The contact bracket of a telegraph relay is live at 12 V and stands on a brass plate that must stay dead. This part separates them.

Datum: the bracket foot's axis, with +y towards the lever.
- The live foot above is 25.5 mm in diameter. Its underside must sit 3.0 mm above the plate.
- Two M4 screws at x = ±8.2 mm, y = 0 pass down through foot and plate, each clamping with about 500 N. Flanged insulating bushes in the foot keep both screws off its live metal.
- A live M3 screw with a 7 mm washer and a solder tag hangs below the foot at y = +7 mm. The tag's leg turns down at y = +3 mm.
- The plate has an 11 mm hole at y = +6 mm for this screw and tag.
- The setting must not creep under the clamping.
- Dry office; 200 a year.

Steady clamping rules out soft plastics, which creep and would let the bracket lean. Phenolic laminate is stiff and insulates far beyond 12 V. The 1,000 N from both screws puts only about 3 MPa on it.

The disc is turned 26.2 mm in diameter, so it shows 0.35 mm all round the foot and no live edge overhangs the plate. The top edge has a 0.3 mm chamfer.

Two 4.2 mm holes pass the M4 screws. An 11 mm hole at y = +6 mm matches the plate's and clears the live screw, washer and tag. It leaves 1.6 mm of wall at the rim and 2.6 mm to each screw hole, enough for a part loaded only in compression.

CAD program (CadQuery, mm):

```python
"""Foot disc."""

import cadquery as cq

M4_CLEAR = 4.2
FOOT_DISC_D = 26.2
DISC_T = 3
FOOT_SCREW_X = 8.2
SOLE_HOLE, SOLE_HOLE_Y = 11, 6  # keeps the live M3 screw and its tag at least 1.5 from the plate

disc = (
    cq.Workplane("XY")
    .circle(FOOT_DISC_D / 2)
    .extrude(DISC_T)
    .faces(">Z")
    .edges()
    .chamfer(0.3)
    .faces(">Z")
    .workplane(origin=(0, 0, DISC_T))
    .pushPoints([(-FOOT_SCREW_X, 0), (FOOT_SCREW_X, 0)])
    .hole(M4_CLEAR)
    .pushPoints([(0, SOLE_HOLE_Y)])
    .hole(SOLE_HOLE)
)

result = disc
```
